- Closes a battery pack on a prosthetic forearm and holds it in its tub. One hand must be able to release it.
- Case mouth: 42 mm wide, 24 mm high at the crest of a top crowned by 4 mm, walls 1.5 mm. The joint is bonded and must be watertight.
- From that mouth the tub leaves 10.3 mm of length, and 0.3 mm beside the pack. Grooves in both tub walls have their holding face 12.9 mm below the crest and are 0.9 mm deep. Over the tub's last 14 mm both side walls are scalloped down to 11 mm below the crest, so that finger and thumb reach the cap's sides.
- The pack tilts out by 8° about its far end, and slides 1.7 mm toward the cap to free the toe that hooks it there.
- Inside: a protection board 13 mm high, 29 mm wide and 1.2 mm thick, standing across the pack 3.5 mm beyond the mouth. Its sealed 4.5 × 4 mm button is 1 mm off centre, and three 1.2 mm light pipes stand 7, 10 and 13 mm off centre to the other side; all must reach the top.
- 200 a year, in sweat and light rain.

A squeeze between finger and thumb suits one hand, so I put a latch on each side. Printed PA12 lets the springs be part of the cap.

Each latch is a leaf 1.3 mm thick and 6.2 mm wide, rooted at the bottom and 16 mm tall. Its barb sits 9 mm above the root and must move 0.7 mm to clear the tub: 1.5 × 1.3 × 0.7 / 9² is about 1.7% strain, which I still want to cycle-test. The barb enters on a 20° ramp and holds on a square face. Behind each leaf are 2.2 mm of room and then the cap's own closed wall, so the latches lie outside the seal.

A 4 mm spigot with 0.1 mm of glue gap enters the case. Button and light pipes get 0.4 mm of play, which takes up printing scatter, and potting fills it. The lower end edge is bevelled to clear the tub as the pack tilts. A shallow blind slot lies beside the button.

CAD program (CadQuery, mm):

```python
"""Battery cap. Bonded all round into the case, with the gauge potted in it: the pack is watertight. Its latches lie outside its walls.
x runs from the pack's far end, so the case's mouth lies at x = 73; z = 0 is the crest."""

import math
import cadquery as cq

BATTERY_L, BATTERY_CAP, BATTERY_W, BATTERY_H, BATTERY_CROWN, BATTERY_WALL = 73, 10, 42, 24, 4, 1.5
CRADLE_PLAY = 0.3
BATTERY_BEVEL = (1.5, 10)
LATCH_X, LATCH_Z, LATCH_T, LATCH_ROOM, LATCH_SLIT = (73.8, 80), (-22, -6), 1.3, 2.2, 0.5  # a leaf on each side of the cap, squeezed to free the pack
CATCH_Z = -13
CATCH_BARB = 0.7
GAUGE_BUTTON = (4.5, 4)
GAUGE_LAMPS = (7, 10, 13)
GAUGE_PIPE_D, GAUGE_PLAY = 1.2, 0.4  # light pipes and button have this play in the cap, and the potting fills it
GAUGE_MARK, GAUGE_MARK_Y = (0.8, 3.5, 1), -8  # a blind slot beside the button: width, length, floor under the crest
SEAM = 0.2


def slab(x, y, z):
    """A box between the ends given for each axis."""
    return cq.Workplane(origin=(x[0], y[0], z[0])).box(x[1] - x[0], y[1] - y[0], z[1] - z[0], centered=False)


def pack_section(x, length, grow=0.0):
    """A length of the pack from x on: a crowned top, whose crest is the origin."""
    half, crown = BATTERY_W / 2 + grow, (BATTERY_W**2 / 4 + BATTERY_CROWN**2) / (2 * BATTERY_CROWN)
    low, shoulder = -BATTERY_H - grow, math.sqrt((crown + grow) ** 2 - half**2) - crown
    return (
        cq.Workplane("YZ", origin=(x, 0, 0))
        .moveTo(-half, low)
        .lineTo(half, low)
        .lineTo(half, shoulder)
        .threePointArc((0, grow), (-half, shoulder))
        .close()
        .extrude(length)
        .edges("|X")
        .fillet(max(2 + grow, 0.5))
    )


def catch():
    """The barb on one of the cap's two latches. It goes in on a ramp of 20 degrees, and holds on a square face."""
    y, barb = BATTERY_W / 2, CRADLE_PLAY + CATCH_BARB
    low = CATCH_Z - 0.5 - barb / math.tan(math.radians(20))
    return (
        cq.Workplane("YZ", origin=(LATCH_X[0], 0, 0))
        .polyline([(y - 0.5, CATCH_Z), (y + barb, CATCH_Z), (y + barb, CATCH_Z - 0.5), (y, low), (y - 0.5, low)])
        .close()
        .extrude(LATCH_X[1] - LATCH_X[0])
    )


GAUGE_AT = (BATTERY_L + 3.5, 0, -5)

end, half = BATTERY_L + BATTERY_CAP, BATTERY_W / 2
wall = half - LATCH_T - LATCH_ROOM

room = pack_section(BATTERY_L - 4, BATTERY_CAP + 4 - BATTERY_WALL - 1, -BATTERY_WALL - 1.3).intersect(
    cq.Workplane().box(200, 2 * (wall - 1.3), 200)
)

cap = pack_section(BATTERY_L + SEAM, BATTERY_CAP - SEAM).faces(">X").edges().fillet(1.8)

# clears the tub's end as the pack tilts
bevel = (
    cq.Workplane("XZ")
    .polyline([(end, BATTERY_BEVEL[1] - BATTERY_H), (end - BATTERY_BEVEL[0], -BATTERY_H), (end, -BATTERY_H)])
    .close()
    .extrude(BATTERY_W, both=True)
)
cap = cap.cut(bevel)

window = slab((BATTERY_L, LATCH_X[1] + LATCH_SLIT), (wall, BATTERY_W), (LATCH_Z[0], LATCH_Z[1] + LATCH_SLIT))
latch = slab(LATCH_X, (half - LATCH_T, half), LATCH_Z).union(catch())
cap = cap.cut(window).cut(window.mirror("XZ")).union(latch).union(latch.mirror("XZ"))

cap = cap.union(pack_section(BATTERY_L - 4, 4 + SEAM, -BATTERY_WALL - 0.1))  # spigot in the case
cap = cap.cut(room)

button = (
    cq.Workplane(origin=GAUGE_AT)
    .center(0, -1)
    .rect(GAUGE_BUTTON[0] + GAUGE_PLAY, GAUGE_BUTTON[1] + GAUGE_PLAY)
    .extrude(8)
)
lamps = (
    cq.Workplane(origin=GAUGE_AT)
    .workplane(offset=-1)
    .pushPoints([(0, y) for y in GAUGE_LAMPS])
    .circle((GAUGE_PIPE_D + GAUGE_PLAY) / 2)
    .extrude(8)
)
mark = (
    cq.Workplane(origin=(GAUGE_AT[0], GAUGE_MARK_Y, 0))
    .rect(GAUGE_MARK[0], GAUGE_MARK[1])
    .extrude(-GAUGE_MARK[2])
)

result = cap.cut(button).cut(lamps).cut(mark)
```
